Twelve glass slides, 75 to 76.2 x 25 to 26 x 1 to 1.2 mm, stand upright in this part while it is dipped in stain, alcohol or xylene. It hangs between a cover's two springy arms, 20 wide, with inner faces 44.8 apart. Datum is the axis of the arms' inward pins, 4.5 in diameter and 3.2 long. At assembly the pins are pushed on from the front or rear, with the cover turned aside and its plate trailing; on the side that then leads, each pin's tip is cut back 1.7 at 45°. A pip 17.5 above each pin, 8.2 x 4.9 and 1.2 high with 30° flanks, must click in to hold the basket upright. The cover's plate swings past the slides at a radius of 54. Turned aside, it reaches 32 below the pins and should then rest on the bench. The jar's floor is 32.3 below the pins, and its well is 34 from front to rear there. A snagged rack is pulled with 15 N. Make 50,000 a year.

Slides of differing size have to drop in blind and stand apart, with liquid reaching both faces. I mould the basket in acetal, which bears the solvents.

Slots 1.5 wide at 3.3 pitch, 26.6 between their bottoms, take the largest slide. They guide only the top 26.5 mm; below, front and rear are open. A leaning slide's foot can then be 1.32 off its slot's middle, so the bottom bar carries teeth 10 high whose points begin at 1.5, and the foot slides home.

The feet are 30.5 below the pins, so the cover's edge meets the bench near 90°, and the slides' corners stay within a radius of 51.4.

The side plates are about 2 thick at the pivots, with 4.8 holes. Low bosses leave 0.2 to each arm and centre the basket. Ramps in both edges spread the arms as the pins come on, and hollows with 30° flanks take the pips. A finned core forms the slots, and side cores the holes, ramps and hollows.

CAD program (build123d, mm):

```python
"""Basket. Drawn about the middle of its feet."""

from math import radians, tan
from build123d import *

DRAFT = 0.5
SLOPE = tan(radians(DRAFT))
ARM_X = 22.4
PIVOT_D = 4.5
PIVOT_PLAY = 0.3
DETENT_R, DETENT_L, DETENT_W, DETENT_RAMP, PIP_H = 17.5, 8.5, 5.2, 30, 1.2
BASKET_W, BASKET_D, BASKET_H, SIDE_T, WINDOW_H, PIVOT_Z = 44.4, 30.5, 60, 2, 33.5, 30.5
LIP, LIP_T, SIDE_R, FLUTE_R, ARCH_Y, ARCH_W, ARCH_H = 1.4, 1, 1, 0.5, 6.8, 10, 2.5
SLOTS, PITCH, SLOT_W, SLOT_SPAN, GUIDE_SPAN = 12, 3.3, 1.5, 26.6, 21
LEAD_H, LEAD_X, LEAD_Y = 1.5, 0.5, 0.6
BAR_W, BAR_H, TOOTH_H, TOOTH_T, POINT_H, POINT_T = 2.6, 4, 10, 1.1, 1.2, 0.3
BOSS_D, BOSS_PLAY, RAMP_L, RAMP_DEPTH = 9, 0.2, 5, 1.3
FROM_BELOW = (Align.CENTER, Align.MIN)


def both_sides(shape):
    return [shape, shape.mirror(Plane.YZ)]


def detent(height):
    """The oval pip on the right arm, which is also the hollow that takes it; about the pivot."""
    with BuildPart() as pip:
        with BuildSketch(Plane.YZ.offset(ARM_X + 0.1)), Locations((0, DETENT_R)):
            SlotOverall(DETENT_L, DETENT_W)
        extrude(amount=-height - 0.1, taper=90 - DETENT_RAMP)
    return pip.part


def bar_wedge():
    """The room between the basket's side plates that narrows from the guides down to the bottom bar."""
    with BuildPart() as wedge:
        with BuildSketch(Plane.YZ):
            Polygon((-BAR_W / 2, BAR_H), (BAR_W / 2, BAR_H), (GUIDE_SPAN / 2, WINDOW_H), (-GUIDE_SPAN / 2, WINDOW_H), align=None)
        extrude(amount=(BASKET_W - SIDE_T) / 2, both=True)
    return wedge.part


inner_w, flare = BASKET_W - 2 * SIDE_T, (BASKET_H - WINDOW_H) * SLOPE
with BuildPart() as basket:
    # From the side: a lip along each slotted wall, and three feet
    with BuildSketch(Plane.YZ):
        y, neck = BASKET_D / 2, BASKET_H - 2 * LIP_T
        Polygon((0, 0), (y - neck * SLOPE, 0), (y, neck), (y + LIP, BASKET_H - LIP_T), (y + LIP, BASKET_H), (0, BASKET_H), align=None)
        with Locations((ARCH_Y, 0)):
            Trapezoid(ARCH_W, ARCH_H, 55, align=FROM_BELOW, mode=Mode.SUBTRACT)
        mirror(about=Plane.YZ)
    extrude(amount=BASKET_W, both=True)
    with BuildSketch(Plane.XY.offset(BASKET_H)):
        Rectangle(BASKET_W, 2 * BASKET_D)
    extrude(amount=-BASKET_H, taper=DRAFT, mode=Mode.INTERSECT)
    # Round corners, over which the arms' pips climb back onto the side plates
    fillet([e for e in basket.edges() if e.length > neck - 1], SIDE_R)
    with BuildSketch(Plane.XY.offset(BASKET_H)):
        Rectangle(inner_w, GUIDE_SPAN + 2 * flare)
    extrude(amount=BAR_H - BASKET_H, taper=DRAFT, mode=Mode.SUBTRACT)
    # The lower part is open in front, behind and below; the core leaves a shallow pad inside each side plate
    with BuildPart(mode=Mode.SUBTRACT):
        with BuildSketch(Plane.XY.offset(WINDOW_H)):
            Rectangle(inner_w - 2 * flare, BASKET_D)
        extrude(amount=-WINDOW_H, taper=-DRAFT)
        add(bar_wedge(), mode=Mode.SUBTRACT)
    # Slots with flared mouths, and outside a flute behind each guide
    with BuildPart(mode=Mode.PRIVATE) as slot:
        for z, dx, dy in ((WINDOW_H, 0, 0), (BASKET_H - LEAD_H, flare, flare), (BASKET_H, flare + LEAD_X, flare + LEAD_Y)):
            with BuildSketch(Plane.XY.offset(z)):
                Rectangle(SLOT_W + 2 * dx, SLOT_SPAN + 2 * dy)
        loft(ruled=True)
    with GridLocations(PITCH, 0, SLOTS, 1):
        add(slot.part, mode=Mode.SUBTRACT)
    with BuildSketch(Plane.XY.offset(WINDOW_H)), GridLocations(PITCH, BASKET_D, SLOTS - 1, 2):
        Circle(FLUTE_R + flare)
    extrude(amount=neck - WINDOW_H, taper=DRAFT, mode=Mode.SUBTRACT)
    # Bottom bar, whose pointed teeth catch a leaning slide's foot and keep the slides apart
    with BuildSketch(Plane.XY.offset(BAR_H)):
        Rectangle(BASKET_W - SIDE_T, BAR_W)
    extrude(amount=-BAR_H, taper=3)
    with BuildPart(mode=Mode.PRIVATE) as tooth:
        for z, thick in ((0, PITCH - SLOT_W), (TOOTH_H - POINT_H, TOOTH_T), (TOOTH_H, POINT_T)):
            with BuildSketch(Plane.XY.offset(BAR_H + z)):
                Rectangle(thick, BAR_W - (PITCH - SLOT_W - thick))
        loft(ruled=True)
    with GridLocations(PITCH, 0, SLOTS + 1, 1):
        add(tooth.part)
    # On each side a boss that centres the basket between the arms, and in both edges a ramp that spreads the arm and leads its pin on
    face = BASKET_W / 2 - (BASKET_H - PIVOT_Z) * SLOPE
    with BuildSketch(Plane.YZ.offset(ARM_X - BOSS_PLAY)), Locations((0, PIVOT_Z)):
        Circle(BOSS_D / 2)
    add(both_sides(extrude(amount=-SIDE_T / 2, taper=-60, mode=Mode.PRIVATE)))
    with BuildSketch(Plane.XY.offset(PIVOT_Z)):
        y = BASKET_D / 2
        Polygon((face + 0.1, y - RAMP_L), (face + 0.1, y), (face - RAMP_DEPTH - 0.1, y), align=None)
        mirror(about=Plane.XZ)
        mirror(about=Plane.YZ)
    extrude(amount=PIVOT_D / 2 + PIVOT_PLAY, both=True, mode=Mode.SUBTRACT)
    # Pivot holes and detent hollows; with the cover swung aside its pips stand clear of the side plates
    with Locations((0, 0, PIVOT_Z)):
        Cylinder((PIVOT_D + PIVOT_PLAY) / 2, 2 * ARM_X, rotation=(0, 90, 0), mode=Mode.SUBTRACT)
        add(both_sides(detent(PIP_H + 0.1)), mode=Mode.SUBTRACT)

result = basket.part
```
